A damper's upper eye hangs inside a wheel well and needs one side of its mounting held off the outer wall.

Measure from the inner face of that wall, inward. The wall is 1.5 mm S355 sheet with a 10 mm laser-cut hole on the bolt's axis. The eye's steel sleeve, 9 mm across, ends 11.5 mm from the wall. An M6 bolt comes from outside, passes through wall and sleeve, and screws into a support on the far side. The eye is pushed in sideways between the two supports, with only 0.1 mm of play.

At full bump the damper pushes with 1.5 kN across the bolt, and half of that comes to this side. Mud and water reach the well; the body is coated when complete. Yearly need: 800.

It joins an S355 wall, so I turn it from the same steel and weld it on. A 9.9 mm spigot, as long as the wall is thick, finds the laser-cut hole and sets the position.

The body is 12 mm across and 11.5 mm long. A 1 mm chamfer at the free end guides the eye in, and still leaves a 10 mm face for the 9 mm sleeve. The bore is 6.2 mm, a close clearance for the M6 bolt, and is drilled in line with the far support after welding.

As a plain cantilever it sees 750 N × 11.5 mm = 8.6 N m. Over 157 mm³ that is 55 MPa.

The part in CadQuery (millimetres):

```python
"""Short spacer."""

import cadquery as cq

STEEL = 1.5
LUG_SLOT = (131.6, 142)
FORK_LEAD_IN = 1
TUB_X = 155
SPACER_D = 12
SPACER_HOLE = 10
SHORT_SPACER = TUB_X - STEEL - LUG_SLOT[1]
SPIGOT_PLAY = 0.1
SLEEVE_BORE = 6.2


def weld_boss(outside, hole, length):
    """Stands on the sheet at z = 0; its spigot finds the laser-cut hole."""
    return (
        cq.Workplane("XY")
        .circle(outside / 2)
        .extrude(length)
        .faces(">Z")
        .chamfer(FORK_LEAD_IN)
        .union(cq.Workplane("XY").circle((hole - SPIGOT_PLAY) / 2).extrude(-STEEL))
    )


spacer = weld_boss(SPACER_D, SPACER_HOLE, SHORT_SPACER).cut(
    cq.Workplane("XY", origin=(0, 0, -STEEL)).circle(SLEEVE_BORE / 2).extrude(STEEL + SHORT_SPACER)
)

result = spacer
```
